- Needed: 200 a year, two in each delivery robot.
- Job: aims a distance sensor at the floor ahead, 15 degrees below level, so that the robot notices stairs.
- Sensor: 12 mm barrel, 14 mm long, with a 14 mm rim; glued in. Its 2.5 mm lead must leave upward.
- Seat: a window 19 mm wide and 45 mm long in a 6 mm plate, with M3 threads 13 mm to each side of its centre.
- Datum: window centre, top of the plate; y negative is ahead.
- Line of sight: under a cover's edge from y -52 to -56, z -13, and over a roof's rim at y -58, z -50.
- A lidar needs a free view below z -22.
- Weight of the parts is the only load. Indoors, partly visible from outside.

Aim matters most here, and the piece is small, with a slanted bore that meets an upright one. Printing it in nylon powder makes both without a tool, at 200 a year. It is painted black to disappear in the slot.

A body 18 mm wide hangs through the window with 0.5 mm play at its sides and rear. Its slanted front leaves it about 34 mm long at the plate's top, and the window open for 10 to 12 mm ahead of it. A 2 mm flange, 34 x 50 mm, rests on the plate with two M3 holes, so the plate sets the angle.

The front is cut square to the line of sight, and the sensor's rim seats on it. The face's centre lies 7.5 mm under the plate's top and 10 mm ahead of the window's centre. From there the axis passes 4.7 mm from the plate's lower corner at the window's front edge, then 5.6 mm below the cover's edge and far above the roof's rim. The plate thus hides the top 2.3 mm of the sensor's 14 mm face, so its lenses must lie within 4 mm of the axis. The body ends at z -15, so the lidar keeps its view.

The sensor's bore is 12.4 mm, which leaves 2.8 mm of wall on each side. Behind the sensor it opens into a 10 mm shaft that takes the lead upward.

The model, in OpenSCAD:

```openscad
// Drop sensor holder. Hangs in a window of the upper plate, behind the shell's lower edge; the sensor's lead leaves upward.

$fn = 96;

SNUG = 0.2;
DROP_TILT = 15;
DROP_FACE = [-10, -7.5];
DROP_HOLE = 12;
DROP_BODY = [18, 44, 24];
DROP_BELOW = 15;
DROP_FLANGE = [34, 50, 2];
DROP_PITCH = 26;
DROP_WAY = 22;
DROP_WAY_D = 10;
CLEAR = 3.4;
eps = 0.01;

module rounded_rectangle(x, y, r) {
    offset(r = r)
        square([x - 2 * r, y - 2 * r], center = true);
}

// z points out of the sensor's face
module at_drop() {
    translate([0, DROP_FACE[0], DROP_FACE[1]])
        rotate([90 + DROP_TILT, 0, 0])
            children();
}

module body() {
    difference() {
        translate([0, 0, -DROP_BELOW])
            linear_extrude(DROP_BODY[2])
                rounded_rectangle(DROP_BODY[0], DROP_BODY[1], 1.5);
        at_drop()
            translate([-DROP_BODY[1], -DROP_BODY[1], 0])
                cube(2 * DROP_BODY[1]);
    }
}

module flange() {
    linear_extrude(DROP_FLANGE[2])
        difference() {
            rounded_rectangle(DROP_FLANGE[0], DROP_FLANGE[1], 4);
            for (x = [-1, 1] * DROP_PITCH / 2)
                translate([x, 0])
                    circle(d = CLEAR);
        }
}

difference() {
    union() {
        body();
        flange();
    }
    // sensor
    at_drop()
        translate([0, 0, -DROP_WAY - DROP_WAY_D / 2])
            cylinder(r = DROP_HOLE / 2 + SNUG, h = DROP_WAY + DROP_WAY_D / 2 + eps);
    // lead
    translate([0, DROP_FACE[0] + DROP_WAY * cos(DROP_TILT), DROP_FACE[1] + DROP_WAY * sin(DROP_TILT)])
        cylinder(d = DROP_WAY_D, h = DROP_BODY[2]);
}
```
